Four places in our toy car have an empty gap between two pieces on one shaft: 200,000 fillers a year. The gap is 8.2 mm, measured from face to face along the shaft, and the filler should keep the two pieces from closing up.

In two places the shaft is a friction pin, a slit tube of 4.93 mm. At one face of the gap it has a collar, 6 mm in diameter, that reaches 0.7 mm into the filler. In the other two it is a cross axle, 4.72 mm across. The child should be able to use the same piece for both, either way round.

With the car lying on its side, the filler is squeezed by up to 6 N. The neighbours on the grid leave 8 mm of diameter.

A round hole suits both shafts; a cross hole would refuse the pin. At 4.85 mm it holds the slit tube by light friction and lets the 4.72 mm axle turn.

The ring is 7.8 mm long, which leaves 0.4 mm of play in the gap, so the pieces beside it aren't clamped. Both ends have a 6.2 mm counterbore, 0.8 mm deep, for the pin's collar. With one at each end, the child can't fit it the wrong way.

It is moulded in ABS, 7.4 mm in diameter. The mould parts at mid length, and hole and outside are drafted both ways from there. The wall is 1.3 mm at the middle, but only about 0.55 mm round the counterbores. That rim still has 11.7 mm² of face, so 6 N presses it with 0.5 MPa.

CAD program (FreeCAD, mm):

```python
"""Spacer."""

import math
import FreeCAD as App
import Part
from FreeCAD import Vector

PITCH = 8
GAP = 0.1  # every piece ends this far inside its grid cell
THICK = PITCH - 2 * GAP  # along a hole
WIDE = 7.4
HOLE_D = 4.85  # at its waist; the draft opens it to 4.9
COUNTERBORE_D, COUNTERBORE_DEPTH = 6.2, 0.8
DRAFT = 0.6
SLOPE = math.tan(math.radians(DRAFT))
OVER = 0.3  # cutters run this far past a face


def pin_hole(play=0.0):
    """The system's pin hole along z, counterbored at both ends."""
    r, floor, end = (HOLE_D + play) / 2, THICK / 2 - COUNTERBORE_DEPTH, THICK / 2 + OVER
    bore = Part.makeCone(r, r + SLOPE * floor, floor)
    counterbore = Part.makeCone(
        COUNTERBORE_D / 2,
        COUNTERBORE_D / 2 + SLOPE * (end - floor),
        end - floor,
        Vector(0, 0, floor),
    )
    half = bore.fuse(counterbore)
    return half.fuse(half.mirror(Vector(0, 0, 0), Vector(0, 0, 1))).removeSplitter()


def ring(length=THICK):
    """The round body about one hole, drafted both ways from z = 0."""
    half = Part.makeCone(WIDE / 2, WIDE / 2 - SLOPE * length / 2, length / 2)
    return half.fuse(half.mirror(Vector(0, 0, 0), Vector(0, 0, 1))).removeSplitter()


result = ring().cut(pin_hole())
Part.show(result)
```
